- Job: tie together the tops of two nylon damper towers at the tail of a small snow vehicle, so that the dampers can't push them toward each other.
- Datum: y from the vehicle's centre plane, z up from the ground, in mm.
- Both towers end in one flat plane. Each has an M5 damper bolt at y ±68.2, z 244.4, and takes an M4 screw at y ±57, z 221.
- The dampers' spacers, 11 mm across, are clamped on the other face. There is 3 mm between them and the towers.
- Each damper pushes with up to 350 N, leaning 20.5° inward.
- Three 6 mm cables pass under the middle, within 16 mm of the centre plane and up to z 222.
- Snow and meltwater; 50 a year.

All four fixings lie in one plane, so a flat plate does the job. It is cut by laser from 3.04 mm 5052-H32 and anodised against meltwater.

Each damper's inward share is 350 x sin 20.5° = 123 N, which presses the plate lengthwise. Its middle is 15 mm high, so the direct stress is under 3 MPa. Buckling between the bolts, 136 mm apart, would take about 1.3 kN.

The ends widen to take both fixings of each tower. With two screws a side the plate also stops a tower's head from turning. The middle's lower edge stays at z 230, above the cables. A triangular window on each side saves weight between the holes. The damper bolts get close 5.2 mm holes, and the M4 screws get 4.5 mm, which takes up the spread of printed towers.

CAD program (build123d, mm):

```python
"""Brace, drawn flat: x here is the vehicle's y, and y is the height above the ground. The face at z = 0 lies on the towers, the other one under the dampers' spacers."""

from functools import cache
from math import atan2, cos, degrees, dist, hypot, radians, sin, sqrt, tan
from build123d import *

X, Y, Z = Vector(1, 0, 0), Vector(0, 1, 0), Vector(0, 0, 1)
CUT = Mode.SUBTRACT
LEFT, RIGHT = -1, 1
SIDES = {LEFT: "left", RIGHT: "right"}


def polar(r, angle, centre=(0, 0)):
    return centre[0] + r * cos(radians(angle)), centre[1] + r * sin(radians(angle))


def bearing_of(a, b):
    """The direction from a to b in their plane, in degrees."""
    return degrees(atan2(b[1] - a[1], b[0] - a[0]))


CLEAR = {2.5: 2.9, 3: 3.4, 4: 4.5, 5: 5.5, 6: 6.6}  # ISO 273, medium
SHEET = 3.04
DAMPER_L = 186
R_LOWER_PIN = (33, 82)
R_OUTER_PIN = (156, 65)
R_LOWER_ANGLE = bearing_of(R_LOWER_PIN, R_OUTER_PIN)
R_DAMPER_LEAN = 20.5
R_EYE = (101, 2)
BRACE_SCREW = (57, 221)


def on_arm(pin, angle, station):
    """Where a point that is given along and above an arm lies in (y, z)."""
    return polar(hypot(*station), angle + bearing_of((0, 0), station), pin)


R_DAMPER_EYE = on_arm(R_LOWER_PIN, R_LOWER_ANGLE, R_EYE)
R_DAMPER_TOP = polar(DAMPER_L, 90 + R_DAMPER_LEAN, R_DAMPER_EYE)


def spot(point, along=Z, across=None):
    """The place whose z axis runs from point along a direction."""
    return Location(Plane(Vector(point), x_dir=across, z_dir=along))


def at(place, *point):
    return (place * Pos(*point)).position


def way(place, direction):
    return at(place, *direction) - place.position


def outline(points, r=0):
    """A polygon whose corners are rounded by r, or by their own third number."""
    ends = []
    for a, p, b in zip(points[-1:] + points[:-1], points, points[1:] + points[:1]):
        radius, corner = p[2] if len(p) > 2 else r, Vector(*p[:2])
        back, on = (Vector(*a[:2]) - corner).normalized(), (Vector(*b[:2]) - corner).normalized()
        half = radians(back.get_angle(on)) / 2
        crown = corner + (back + on).normalized() * (radius / sin(half) - radius) if radius else None
        ends.append((corner + back * (radius / tan(half)), crown, corner + on * (radius / tan(half))))
    edges = []
    for (start, crown, end), following in zip(ends, ends[1:] + ends[:1]):
        if crown is not None:
            edges.append(Edge.make_three_point_arc(start, crown, end))
        if (following[0] - end).length > 1e-6:
            edges.append(Edge.make_line(end, following[0]))
    return Face(Wire(edges))


def both_sides(points, axis=1):
    """Half an outline and its mirror image, with that coordinate turned round."""
    return points + [tuple(-c if k == axis else c for k, c in enumerate(p)) for p in points[::-1] if p[axis]]


def slab(axis, shapes, start, end, mode=Mode.ADD, frame=Location()):
    """Extrudes outlines along x (drawn in y, z), y (drawn in x, z) or z (drawn in x, y)."""
    along, across, normal = dict(x=(X, Y, X), y=(Y, X, -Y), z=(Z, X, Z))[axis]
    with BuildSketch(Plane(at(frame, *(along * min(start, end))), x_dir=way(frame, across), z_dir=way(frame, normal))) as sketch:
        add(shapes)
    extrude(sketch.sketch, amount=abs(end - start), dir=way(frame, along), mode=mode)


def revolved(profile):
    """The solid of a closed profile of (diameter, z); a third number is the radius of the arc that leads to that point, negative if it runs clockwise."""
    edges = []
    for a, b in zip(profile[-1:] + profile[:-1], profile):
        p, q = (a[0] / 2, a[1]), (b[0] / 2, b[1])
        if len(b) > 2:
            rise = abs(b[2]) - sqrt(max(b[2] ** 2 - dist(p, q) ** 2 / 4, 0))
            crown = polar(rise, bearing_of(p, q) - (90 if b[2] > 0 else -90), ((p[0] + q[0]) / 2, (p[1] + q[1]) / 2))
            edges.append(Edge.make_three_point_arc(*((r, 0, z) for r, z in (p, crown, q))))
        elif dist(p, q) > 1e-9:
            edges.append(Edge.make_line((p[0], 0, p[1]), (q[0], 0, q[1])))
    return Solid.revolve(Face(Wire(edges)), 360, Axis.Z)


def hollow(points, along, profile):
    """Cuts a round hole, given as (diameter, depth), at each point."""
    cutter = revolved([(0, profile[0][1]), *profile, (0, profile[-1][1])])
    add([spot(p, along) * cutter for p in points], mode=CUT)


def drilled(points, along, d, depth):
    hollow(points, along, [(d, 0), (d, depth)])


@cache
def make_brace():
    (top_y, top_z), (low_y, low_z) = R_DAMPER_TOP, BRACE_SCREW
    with BuildPart() as part:
        slab("z", outline(both_sides([(22, top_z + 1, 40), (top_y + 2, top_z + 11, 6), (top_y + 9, top_z - 2, 6), (low_y + 4, low_z - 8, 5), (22, top_z - 14, 40)], 0)), 0, SHEET)
        slab("z", [outline([(s * 33, top_z - 7), (s * 59, top_z), (s * 53, top_z - 18)], 2.5) for s in SIDES], 0, SHEET, CUT)
        drilled([(s * top_y, top_z, 0) for s in SIDES], Z, 5.2, SHEET)
        drilled([(s * low_y, low_z, 0) for s in SIDES], Z, CLEAR[4], SHEET)
    return part.part


result = make_brace()
```
